In the bottom of a turning litter drum, 5 kg of clumping litter need a bed that wet clumps let go of and that the owner can take out by hand for washing. Measured from the drum's axis, the wall has a radius of 226 mm, with domed ends. The drum is in two halves, whose lapped joint leaves a gap 0.2 wide in the wall. The front dome's inside has a radius of 224.6 about a centre 90 in front of the joint, and is cut off flat 239.6 in front of it; the rear dome's has 225.8 about a centre 20 behind it. The middle of the frame's slot lies 30 in front of the joint. A rigid frame lies 150 below the axis. It is 2.4 thick, with a slot-shaped opening of 142.7 radius and 84 straight length, and fourteen 4.3 mm holes at 153 from the slot's middle line. The way out is an opening 255 high and 263 wide. Nothing may run down the wall and get under the part, even after half a turn upside down. 30,000 yearly.

It is wider than the way out, so it must fold: a soft TPE skin, 1.5 mm thick. Being soft, it also flexes under stuck clumps.

The middle is a basin that lies on the drum's wall, so the wall carries the litter and the skin only seals. Its sides lean 10°, which lets litter slide out as the drum turns. A brim covers the frame all round and ends in a lip. The lip rises 8 mm along the wall and would reach 0.7 into it if free, so it presses on the wall all round. But it can't close the joint of the drum's halves, which crosses under it on both sides: the 0.2 gap there opens into the lap and, left empty, would lead wet under the skin. So the drum's designer is asked to have the lap filled with butyl sealant on both sides, from 20 mm above the lip to 20 below it. A 2 mm bead is laid in before the halves are screwed together, and what squeezes out under the lip is wiped off flush with the wall. Until the drum has this, the seal isn't complete; with it, whatever runs down the wall ends in the bed.

Fourteen studs button it into the frame. Each has a 4 mm neck and a 5.6 head with a tapered tip, which squeezes through the 4.3 hole and holds behind it. Upside down the skin hangs with its own 0.24 kg (about 265 cm³ at 0.9 g/cm³), about 0.17 N a stud. The heads are soft enough to strip out of the mould without slides.

CAD program (FreeCAD, mm):

```python
"""Liner. One seamless skin from wall to wall, so that all that runs down the wall ends in the bed. It is unbuttoned by hand, and folds through the entrance."""

import math
import FreeCAD as App
import Part
from FreeCAD import Vector

WALL = 2.4  # the frame's thickness
DRAFT = 1
DOME_R = 228
DOME_FRONT = -90
FACE_Y = -243
DOME_REAR, REAR_FACE_Y = 20, 203
GLOBE_WALL, REAR_WALL = 3.4, 2.3  # the drum's front half is thicker than its rear half
INNER_FRONT, INNER_REAR = FACE_Y + GLOBE_WALL, REAR_FACE_Y - REAR_WALL
GLOBE_R = (DOME_R - DOME_FRONT * math.sin(math.radians(DRAFT))) / math.cos(math.radians(DRAFT))  # at the joint, where the two draft cones meet
RIM_Z, BED_R, BED_Y, BED_L = -150, 142, -30, 84  # the liner frame's top; the litter bed's radius, middle and straight length
LINER_T, SEAL_Z, SEAL_ROOT, SEAL_PRESS = 1.5, -142, 2, 0.7  # the liner's lip rises above the litter and presses on the wall; butyl must fill the joint of the drum's halves where the lip crosses it
STUD_D, STUD_HEAD, STUD_R, STUD_ANGLES = 4, 5.6, 153, (10, 42, 74)  # studs by which the liner buttons on to its frame


def sin(angle):
    return math.sin(math.radians(angle))


def cos(angle):
    return math.cos(math.radians(angle))


def tan(angle):
    return math.tan(math.radians(angle))


def polar(radius, angle):
    return radius * cos(angle), radius * sin(angle)


SIDES = (-1, 1)
CORNERS = [(-1, -1), (1, -1), (-1, 1), (1, 1)]
STUDS = [(x * dx, BED_Y + y * (BED_L / 2 + dy)) for x, y in CORNERS for dx, dy in (polar(STUD_R, a) for a in STUD_ANGLES)] + [(x * STUD_R, BED_Y) for x in SIDES]


def turned(*profile):
    """A solid about z from its (radius, z) corners."""
    points = [Vector(r, 0, z) for r, z in profile]
    face = Part.Face(Part.makePolygon(points + points[:1]))
    return face.revolve(Vector(0, 0, 0), Vector(0, 0, 1), 360)


def globe_body(grow=0):
    """Two domes with flat ends, joined by their draft cones; grow moves the skin outward."""
    def dome(centre, face):
        way = math.copysign(1, face)
        radius, end = GLOBE_R * cos(DRAFT) - abs(centre) * sin(DRAFT) + grow, face + way * grow
        tip = math.degrees(math.asin(abs(end - centre) / radius))
        return [Vector(0, centre + way * radius * sin(a), radius * cos(a)) for a in (DRAFT, tip / 2, tip)]

    front, rear = dome(DOME_FRONT, FACE_Y), dome(DOME_REAR, INNER_REAR + GLOBE_WALL)
    outline = Part.Wire([
        Part.Arc(*front).toShape(),
        Part.makePolygon([front[0], Vector(0, 0, GLOBE_R + grow / cos(DRAFT)), rear[0]]),
        Part.Arc(*rear).toShape(),
        Part.makePolygon([rear[2], Vector(0, rear[2].y, 0), Vector(0, front[2].y, 0), front[2]]),
    ])
    return Part.Face(outline).revolve(Vector(0, 0, 0), Vector(0, 1, 0), 360)


def bed(radius, top, bottom, draft):
    """The litter bed's shape: a slot along the globe's axis, which narrows downward."""
    front, rear = BED_Y - BED_L / 2, BED_Y + BED_L / 2
    slots = []
    for z in (top, bottom):
        r = radius - (top - z) * tan(draft)
        slots.append(Part.Wire([
            Part.makeLine(Vector(r, front, z), Vector(r, rear, z)),
            Part.Arc(Vector(r, rear, z), Vector(0, rear + r, z), Vector(-r, rear, z)).toShape(),
            Part.makeLine(Vector(-r, rear, z), Vector(-r, front, z)),
            Part.Arc(Vector(-r, front, z), Vector(0, front - r, z), Vector(r, front, z)).toShape(),
        ]))
    return Part.makeLoft(slots, True, True)


def wall_outline(z, inset):
    """The globe's inside at height z, with its skin set in by inset."""
    front, joint, rear = (math.sqrt((radius - GLOBE_WALL - inset) ** 2 - z * z) for radius in (DOME_R, GLOBE_R, GLOBE_R * cos(DRAFT) - DOME_REAR * sin(DRAFT)))
    turn = math.degrees(math.asin((DOME_FRONT - INNER_FRONT - inset) / front))
    left, right = ([Vector(x * front * cos(a), DOME_FRONT - front * sin(a), z) for a in (DRAFT, turn / 2, turn)] for x in SIDES)
    return Part.Wire([
        Part.Arc(Vector(rear, DOME_REAR, z), Vector(0, DOME_REAR + rear, z), Vector(-rear, DOME_REAR, z)).toShape(),
        Part.makeLine(Vector(-rear, DOME_REAR, z), Vector(-joint, 0, z)),
        Part.makeLine(Vector(-joint, 0, z), left[0]),
        Part.Arc(*left).toShape(),
        Part.makeLine(left[2], right[2]),
        Part.Arc(*reversed(right)).toShape(),
        Part.makeLine(right[0], Vector(joint, 0, z)),
        Part.makeLine(Vector(joint, 0, z), Vector(rear, DOME_REAR, z)),
    ])


def liner_body(wall=0):
    """A basin that lies on the globe's floor, a brim over the frame, and a lip that flares against the wall; with wall, the room in it."""
    basin = globe_body(-GLOBE_WALL - 0.1 - wall).common(bed(BED_R - wall, RIM_Z + wall, -240, 10))
    lip = Part.makeLoft([wall_outline(RIM_Z + wall, SEAL_ROOT + 0.7 * wall), wall_outline(SEAL_Z + wall / 3, 0.9 * wall - SEAL_PRESS)], True, True)
    return basin.fuse(lip).removeSplitter()


under, head = -WALL - 0.05, STUD_HEAD / 2
stud = turned((0, 0.5), (STUD_D / 2, 0.5), (STUD_D / 2, under), (head, under), (head, under - 0.6), (1.2, under - 3.6), (0, under - 3.6))
liner = liner_body().cut(liner_body(LINER_T))
liner = liner.fuse([stud.translated(Vector(x, y, RIM_Z)) for x, y in STUDS]).removeSplitter()

result = liner
Part.show(result)
```
